Each of three drawers in a −35 °C freezer is stopped and held level at the left wall, a 1.4 mm plastic lining with foam poured behind it; a mirrored guide at the right wall shares the work. From cabinet front and drawer rim, the wall has 20.3 mm holes 45 mm back and 10.5 mm down, and 116 mm back and 7.7 mm up. The closed drawer's front plate must stop with its rear face 37 mm back; after 200 mm of travel a lug must be caught that starts 253 mm back when closed, hangs 9 mm below the rim and ends 8.4 mm from the wall, yet lifting the drawer 3 mm must free it; and the drawer's side, 15 to 18 mm from the wall, must be held down when 10 kg hangs 76 mm ahead of the shelf edge, itself 47 mm back; 6,000 a year.

Stop and hold-down both need a firm root, and the lining is too thin to give one. One moulding in PA6-GF30 therefore lies behind it: a plate of 110 × 66 mm and about 2.5 mm, which spreads the load into the foam. Two 20 mm bosses fill the wall's holes, and a block of 16 × 9 mm stands on each.

The front block reaches 15 mm into the room. Its front face meets the drawer's front plate and its rear face the lug. Its top is 6 mm below the rim, so it catches 3 mm of the lug and a 3 mm lift clears it.

The rear block reaches 19 mm, right across the drawer's side, and leaves 3.2 mm above the rim for that lift. The loaded open drawer first tips through this play, until it bears on the block's rear edge, 77 mm behind the shelf edge. It droops by 3.2 / 77, which is 2.4°, or about 9 mm at its front, so it is not held level as the brief asks. For that, the rear block and its hole in the wall must come down by 2.5 mm, which leaves 0.7 mm and 0.5°. The lug must then get its 3 mm lift from raising the drawer's front, which leaves the rear end down. Shared by two guides, the tipping load from the 10 kg is 98 × 76 / 77 / 2 = 48 N. About 16 mm from the wall it bends the block with roughly 4 MPa.

Both blocks are cored from behind to 2.5 mm walls, against sink marks. A shallow recess in the plate takes a sealing pad.

The model, in FreeCAD:

```python
"""Left drawer guide. The origin is on the wall's face, 45 mm behind the cabinet front and level with the drawer's rim;
x runs to the rear, y up and z into the room."""

import FreeCAD as App
import Part
from FreeCAD import Vector
from math import pi, radians, tan

HALF = 298.5
SEAM = 0.2
DRAFT = 0.6
WALL = 2.5
LINER_T = 1.4
GUIDE_D, GUIDE_PITCH, GUIDE_BLOCK, DRAWER_LIFT = 20, 71, (16, 9), 3
X, Z = Vector(1, 0, 0), Vector(0, 0, 1)
GUIDE_BLOCKS = [(0, -6 - GUIDE_BLOCK[1] / 2, 15), (GUIDE_PITCH, DRAWER_LIFT + SEAM + GUIDE_BLOCK[1] / 2, 19)]


def span(half, middle=0):
    return middle - half, middle + half


def rounded_rectangle(x, y, z, r):
    """A wire at height z, with corners of radius r."""
    (x0, x1), (y0, y1) = x, y
    centres = [(x1 - r, y1 - r), (x0 + r, y1 - r), (x0 + r, y0 + r), (x1 - r, y0 + r)]
    arcs = [Part.Circle(Vector(cx, cy, z), Z, r).toShape(k * pi / 2, (k + 1) * pi / 2)
            for k, (cx, cy) in enumerate(centres)]
    edges = []
    for arc, following in zip(arcs, arcs[1:] + arcs[:1]):
        edges += [arc, Part.makeLine(arc.Vertexes[-1].Point, following.Vertexes[0].Point)]
    return Part.Wire(edges)


def block(x, y, z, r, taper):
    """A rounded rectangle, extruded from the first limit of z to the second, narrowing on the way."""
    start, end = z
    inset = (end - start) * tan(radians(taper))
    base = rounded_rectangle(x, y, start, r)
    top = rounded_rectangle((x[0] + inset, x[1] - inset), (y[0] + inset, y[1] - inset), end, r - inset)
    return Part.makeLoft([base, top], True, True)


def make_drawer_guide(side, tape=0.05):
    """Foamed in behind the liner. The front block stops the drawer both ways; the rear one holds its side wall down"""
    (wide, high), back = GUIDE_BLOCK, -LINER_T - WALL
    guide = block(sorted((side * 14, -side * (GUIDE_PITCH + 25))), span(33), (back, -LINER_T - tape), r=8, taper=1)
    if tape:
        # bed for a sealing pad, along the plate's upper edge
        depth = 0.7
        profile = [(12, -LINER_T), (40, -LINER_T), (40 - depth, -LINER_T - depth), (12 + depth, -LINER_T - depth)]
        points = [Vector(-HALF, y, z) for y, z in profile]
        bed = Part.Face(Part.makePolygon(points + points[:1])).extrude(X * (2 * HALF))
        guide = guide.cut(bed)
    for along, up, reach in GUIDE_BLOCKS:
        x = -side * along
        rod = Part.makeCylinder(GUIDE_D / 2, -back, Vector(x, up, back))
        outside = block(span(wide / 2, x), span(high / 2, up), (0, reach), r=1.5, taper=DRAFT)
        inside = block(span(wide / 2 - WALL, x), span(high / 2 - WALL, up), (back, reach - WALL), r=1, taper=DRAFT)
        guide = guide.fuse(rod).fuse(outside).removeSplitter().cut(inside)
    return guide.removeSplitter()


left_guide = make_drawer_guide(-1)

result = left_guide
Part.show(result)
```
